Between a running foot's carbon blade and its slip-on sole, something has to grip the blade, protect it from hard plastic and let water out. It lies in a curved nylon recess 50.8 mm wide, whose floor has a 120.2 mm radius and spans from 48.1° behind the centre of curvature to 5.9° ahead. Nylon ledges beside the recess stand 1 mm above that floor, and the blade, curved about the same centre, must never touch them. The running load is 1,619 N, with the blade sliding across only when the sole is changed. Plan for 1,000 pieces a year.

The ledges are 1 mm high, so the sheet is 1.3 mm thick and holds the blade 0.3 mm clear of them. At 50 mm wide it has 0.4 mm of play on each side of the recess. It runs from 48° behind the centre of curvature to 4.5° ahead, so it starts 0.1 mm inside the recess's rear end and stops 3 mm short of the front end.

TPU grips a matt blade and wears well under sliding. It is injection moulded on its curve, so it lies in the recess without springing up while the cement sets.

Seventeen grooves run right across, every 6 mm, and lead water to the sheet's edges. Each is 0.4 mm deep and about 1.6 wide, which leaves 0.9 mm of sheet below and roughly three quarters of the surface in contact. Spread over that surface, the running load is 1,619 / (50 × 109 × 0.74) = 0.4 MPa; the local peak under the tread is higher.

The part in build123d (millimetres):

```python
"""Interface sheet, drawn where it sits in the foot: x runs forward, y across and z up from the ground.

The recess's centre of curvature is at x = 31, z = 132. Angles count from straight down, positive toward the toe.
"""

import math
from build123d import *

SOLE_T = 3.9  # the blade's thickness at the lowest point of the sweep, its curved upper face
TAPER = 3  # the underside's centre lies this far behind the sweep's: 6.2 thick at the foot of the shank, 3.2 at the tip
SWEEP = (34, 132)
SWEEP_R = 115
SHEET_W, SHEET_T = 50, 1.3
DRAIN_R, DRAIN_DEPTH, DRAINS = 1, 0.4, 17  # grooves across the sheet let water out from under the blade
CARRIER_FROM, CARRIER_TO = -49, 4.5  # the nylon carrier's ends, in degrees about the sweep's centre; the sheet's angles are about the underside's


def on(centre, radius, angle):
    """The point (x, z) of a curve at that angle."""
    return centre[0] + radius * math.sin(math.radians(angle)), centre[1] - radius * math.cos(math.radians(angle))


def facing(centre, radius, angle):
    """A plane that touches a curve: x toward the toe, z toward the curve's centre."""
    x, z = on(centre, radius, angle)
    return Plane((x, 0, z), (math.cos(math.radians(angle)), 0, math.sin(math.radians(angle))), (centre[0] - x, 0, centre[1] - z))


def across(angle, centre=SWEEP):
    """A section plane through a curve's axis: x across the foot, y the radius."""
    return Plane((centre[0], 0, centre[1]), (0, 1, 0), -facing(centre, 1, angle).x_dir)


def axis_of(centre):
    return Axis((centre[0], 0, centre[1]), (0, -1, 0))


UNDER, UNDER_R = (SWEEP[0] - TAPER, SWEEP[1]), SWEEP_R + SOLE_T
UNDER_AXIS = axis_of(UNDER)
SHEET_FROM = CARRIER_FROM + 1

# Grips the blade's underside, which is left matt and unlacquered there
pitch = (CARRIER_TO - SHEET_FROM) / (DRAINS + 1)
with BuildPart() as sheet:
    with BuildSketch(across(SHEET_FROM, UNDER)):
        with Locations((0, UNDER_R)):
            Rectangle(SHEET_W, SHEET_T, align=(Align.CENTER, Align.MIN))
    revolve(axis=UNDER_AXIS, revolution_arc=CARRIER_TO - SHEET_FROM)
    with BuildSketch(Plane.XZ):
        with Locations(UNDER), PolarLocations(UNDER_R + DRAIN_DEPTH - DRAIN_R, DRAINS, SHEET_FROM + pitch - 90, DRAINS * pitch):
            Circle(DRAIN_R)
    extrude(amount=SHEET_W, both=True, mode=Mode.SUBTRACT)

result = sheet.part
```
